- Lower half of the housing for a drone's satellite receiver and compass, on top of a mast.
- Datum: the mast's axis, at the plane where the housing's halves meet; z up.
- Mast: tube, 25 mm outside and 23 inside, top end at z = -26 mm, with a notch 4 mm wide on the -x side. The compass must keep its heading to the mast.
- Receiver: round board, 80 mm across, underside at z = -6 mm, with parts 3 mm deep in the middle 24 mm. Three 3.2 mm holes at radius 34 mm, at 0, 110 and 250 degrees.
- Three 2.9 x 13 mm tapping screws from below, heads 5.5 mm across, hold board and upper half.
- Upper half: rim 132 mm outside, 129.4 inside.
- A 2.5 mm lead comes up the mast.
- A propeller passes 107 mm from the axis.
- Rain and sun. Make 300 a year.

Radio and compass both rule out a steel housing, and the weather asks for a plastic that lasts in sun. A moulded ASA shell, 1.3 mm thick in its floor and thinning to 1.1 mm up its side, brings posts, spigot and lip in one piece. Its shallow bowl is 132 mm across, which leaves 41 mm to the propeller.

Underneath, a hollow spigot 12 mm long goes into the mast, with 0.05 mm for adhesive at its root and, through draft, 0.3 mm at its end. Its bore of about 19 mm passes the lead. A key 3.9 mm wide hangs into the mast's notch and sets the heading.

Three posts 9 mm across carry the board at its uneven hole angles, so with its antenna up it fits one way. Upside down it would fit too, as the angles mirror about the x axis, so the fitter must look for the antenna on top. From below, 6 mm wells take the screw heads up to a 2.5 mm floor, so a 13 mm screw reaches well into the upper half.

A lip stands 2.5 mm above the joint, 0.3 mm inside the upper rim. It centres the halves and holds back water that creeps in.

The part in FreeCAD (millimetres):

```python
"""Disc dish."""

import math
import FreeCAD as App
import Part
from FreeCAD import Vector

BOND = 0.05
HUB_SCREW = 3.2
TUBE_WALL = 1
MAST_D = 25
MAST_Z = (50, 112)
MAST_SPIGOT = 12
MAST_KEY = (3.9, 2.5)
DISC_R, DISC_H, DISC_Z, DISC_WALL, DISC_LIP = 66, 22, 138, 1.3, 2.5
GNSS_Z = -6
GNSS_PCD = 68
GNSS_TURNS = (0, 110, 250)
GNSS_POST = 9
GNSS_SEAT = 6
GNSS_FLOOR = 2.5


def sin(a):
    return math.sin(math.radians(a))


def cos(a):
    return math.cos(math.radians(a))


GNSS_SCREWS = [(GNSS_PCD / 2 * cos(t), GNSS_PCD / 2 * sin(t)) for t in GNSS_TURNS]


def line(*points):
    """A run of straight edges through (r, z) points of a half section."""
    return Part.makePolygon([Vector(r, 0, z) for r, z in points])


def revolved(*parts):
    """The solid that a closed half section turns into."""
    edges = [edge for part in parts for edge in part.Edges]
    return Part.Face(Part.Wire(edges)).revolve(Vector(0, 0, 0), Vector(0, 0, 1), 360)


def mast_key(z, side):
    """It stands on the shoulder that an end of the mast sits on, and points up (1) or down (-1)."""
    corner = Vector(1.2 - MAST_D / 2 - 1, -MAST_KEY[0] / 2, min(z, z + side * MAST_KEY[1]))
    return Part.makeBox(2, MAST_KEY[0], MAST_KEY[1], corner)


def lens_radii(wall):
    """The half axes of the disc's section, less a wall."""
    return DISC_R - wall, DISC_H - wall + 0.1


def lens_arc(wall, start, end):
    """The disc's lower half between two (r, z) points; start is the one nearer the rim."""
    a, b = lens_radii(wall)
    ellipse = Part.Ellipse(Vector(a, 0, 0), Vector(0, 0, -b), Vector(0, 0, 0))
    t0, t1 = [math.atan2(-z / b, r / a) for r, z in (start, end)]
    return Part.ArcOfEllipse(ellipse, t0, t1).toShape()


def lens_entry(wall, p, q):
    """Where the line from p, outside the lens, to q, inside it, enters the lens."""
    a, b = lens_radii(wall)
    u, v = p[0] / a, p[1] / b
    du, dv = (q[0] - p[0]) / a, (q[1] - p[1]) / b
    k, m, n = du * du + dv * dv, u * du + v * dv, u * u + v * v - 1
    t = (-m - math.sqrt(m * m - k * n)) / k
    return p[0] + t * (q[0] - p[0]), p[1] + t * (q[1] - p[1])


def screw_wells():
    """What the mould's cavity leaves free under the dish for the three screws."""
    return [Part.makeCone(GNSS_SEAT / 2 + 0.25, GNSS_SEAT / 2, 14, Vector(x, y, GNSS_Z - GNSS_FLOOR - 14)) for x, y in GNSS_SCREWS]


foot, bore, rim = MAST_Z[1] - DISC_Z, MAST_D / 2 - TUBE_WALL - 2, DISC_R - DISC_WALL
seat = MAST_D / 2 - TUBE_WALL - BOND

# The dish's wall, with its lip and the spigot that stands in the mast
neck = lens_entry(0, (MAST_D / 2, foot), (MAST_D / 2 + 3, 2 - DISC_H))
throat = lens_entry(DISC_WALL, (bore, foot), (MAST_D / 2 + 1, 3 - DISC_H))
lip = lens_entry(DISC_WALL, (rim - 2.1, -5.8), (rim - 1.9, DISC_LIP))
dish = revolved(
    line(throat, (bore, foot), (bore - 0.25, foot - MAST_SPIGOT), (seat - 0.25, foot - MAST_SPIGOT), (seat, foot), (MAST_D / 2, foot), neck),
    lens_arc(0, (DISC_R, 0), neck),
    line((DISC_R, 0), (rim - 0.3, 0), (rim - 0.8, DISC_LIP), (rim - 1.9, DISC_LIP), lip),
    lens_arc(DISC_WALL, lip, throat),
)

# The posts end in the middle of the wall
a, b = lens_radii(DISC_WALL / 2)
inside = revolved(lens_arc(DISC_WALL / 2, (a, 0), (0, -b)), line((0, -b), (0, 0), (a, 0)))
height = DISC_H + GNSS_Z
posts = [Part.makeCone(GNSS_POST / 2 + 0.25, GNSS_POST / 2, height, Vector(x, y, GNSS_Z - height)).common(inside) for x, y in GNSS_SCREWS]

# The screw holes run on into the wells
holes = [Part.makeCylinder(HUB_SCREW / 2, GNSS_FLOOR + 1, Vector(x, y, GNSS_Z - GNSS_FLOOR - 1)) for x, y in GNSS_SCREWS]

dish = dish.fuse(posts + [mast_key(foot, -1)]).removeSplitter()
for tool in screw_wells() + holes:
    dish = dish.cut(tool)

result = dish.removeSplitter()
Part.show(result)
```
